A folded shelf, 3 mm thick, carries a backpack behind the wearer of an exoskeleton. The shelf needs a support underneath, on its centre line, to stop it drooping.

Datum: the inside corner where the underside of the deck meets the rear face of the flange. The inside bend radius is 3 mm.
- The deck runs 133 mm back from the corner, and the flange 45 mm down.
- Two M5 screws come through the flange from the front, 12 and 36 mm below the corner. They reach 7.5 mm into the support.
- Three M4 screws come down through the deck, 29, 69 and 114 mm behind the corner, and reach 9 mm in.
- Load: 687 N down, 65 mm behind the corner.
- Keep clear of a sloping member below. Its rear face runs from directly under the corner, 75 mm down, to 20 mm behind it, 107 mm down.
- Outdoors, worn on the body: low mass, no sharp edges.
- One per product, 100 a year.

The load makes 687 × 0.065 = 45 N m at the flange. An upright plate is deep in the direction of that bending, so I cut one from 8 mm 6061-T6 by laser, then drill and tap its edges. Tumbling takes off the sharp edges, and anodising protects it.

The screws set the thickness: an M5 thread in an 8 mm edge leaves 1.5 mm on each side. Stress does not. At the first deck screw, rail and curved band are about 67 mm apart, and the rail carries roughly 370 N on 44 mm², or 8 MPa. Bending adds far more, as the load stands between post and band. Taken as a simple beam over those 74 mm, the rail bends with 10 N m at the second deck screw, where the M4 hole leaves a section modulus of 81 mm³: 126 MPa. Together that is about 135 MPa, and 6061-T6 yields at about 240. The rail's ends are built in, which brings the true figure lower.

That leaves room for a large window. What remains is an 18 mm front post, deep enough for the blind M5 holes, an 11 mm rail under the deck, and a 16 mm curved band that props the rail from the post. Four 8 mm holes lighten the band. The top corner is cut back 3.5 mm to clear the shelf's bend, and the front edge slopes back below the flange to clear the member there.

The model, in FreeCAD:

```python
"""Shelf brace."""

import math
import FreeCAD as App
import Part
from FreeCAD import Vector

BELT_Z = 1043
VENT_D = 8
LUMBAR_SCREWS = (-12, 12)
SHELF_Z = 1070
SHELF_T = 3
SHELF_L = 136
SHELF_DROP = 48
SHELF_SCREWS = (32, 72, 117)
BRACE_T, BRACE_RAIL, BRACE_CENTRE, BRACE_R, BRACE_W, BRACE_HOLES = 8, 11, (-22, 8), 81, 16, (206, 221, 236, 251)
PITCHES = {3: 0.5, 4: 0.7, 5: 0.8}
THREAD_L = 11

X, Y, Z = Vector(1, 0, 0), Vector(0, 1, 0), Vector(0, 0, 1)


def polar(x, y, r, angle):
    return x + r * math.cos(math.radians(angle)), y + r * math.sin(math.radians(angle))


def drill(at, way, d, depth, point=180):
    """A hole to cut, with a drill's point of that angle."""
    hole = Part.makeCylinder(d / 2, depth + 0.5, at - way * 0.5, way)
    if point < 180:
        tip = d / 2 * math.tan(math.radians(90 - point / 2))
        hole = hole.fuse(Part.makeCone(d / 2, 0, tip, at + way * depth, way))
    return hole


def tap(at, way, d, depth):
    """A blind thread to cut, with its core hole two pitches deeper."""
    core = drill(at, way, d - PITCHES[d], depth + 2 * PITCHES[d], point=140)
    return drill(at, way, d, depth).fuse(core)


def across(points, t):
    """A side view (x, z) as a slab t thick in y."""
    corners = [Vector(x, -t / 2, z) for x, z in points]
    return Part.Face(Part.makePolygon(corners + corners[:1])).extrude(Y * t)


def disc(r, t):
    """A disc t thick in y about the centre of the quadrant."""
    x, z = BRACE_CENTRE
    return Part.makeCylinder(r, t, Vector(x, -t / 2, z), Y)


BRACE_FRONT_TAPS = [Vector(0, 0, BELT_Z + z - SHELF_Z + SHELF_T) for z in LUMBAR_SCREWS]
BRACE_TOP_TAPS = [Vector(SHELF_T - x, 0, 0) for x in SHELF_SCREWS]


def brace_body():
    """Rail and perforated quadrant under the shelf; the origin is the inside corner of the shelf."""
    rail, foot, relief = BRACE_RAIL, SHELF_T - SHELF_DROP, SHELF_T + 0.5
    body = disc(BRACE_R + BRACE_W / 2, BRACE_T).common(across(
        [(0, -relief), (-relief, 0), (-SHELF_L, 0), (-SHELF_L, -100), (-26, -100), (-9, -74), (0, foot)], BRACE_T))
    body = body.fuse(across(
        [(-92, 0), (6 - SHELF_L, 0), (6 - SHELF_L, -5), (14 - SHELF_L, -rail - 3), (-92, -rail - 3)], BRACE_T))
    body = body.removeSplitter()
    # the inside corner where the rail meets the quadrant
    corner = [e for e in body.Edges
              if abs(e.CenterOfMass.y) < 1e-3
              and abs(e.CenterOfMass.z + rail + 3) < 1e-3
              and e.CenterOfMass.x > 15 - SHELF_L]
    body = body.makeFillet(5.5, corner)

    window_t = BRACE_T + 2
    window = disc(BRACE_R - BRACE_W / 2, window_t).common(across(
        [(-18, -rail), (-120, -rail), (-120, -90), (-36, -90), (-18, -58)], window_t))
    window = window.makeFillet(5.5, [e for e in window.Edges if abs(e.CenterOfMass.y) < 1e-3])
    return body.cut(window)


def brace_holes():
    return [Vector(x, -BRACE_T / 2, z) for angle in BRACE_HOLES for x, z in [polar(*BRACE_CENTRE, BRACE_R, angle)]]


part = brace_body()
for at in brace_holes():
    part = part.cut(drill(at, Y, VENT_D, BRACE_T + 1))
for at in BRACE_FRONT_TAPS:
    part = part.cut(tap(at, -X, 5, THREAD_L))
for at in BRACE_TOP_TAPS:
    part = part.cut(drill(at, -Z, 4, BRACE_RAIL + 4))

result = part
Part.show(result)
```
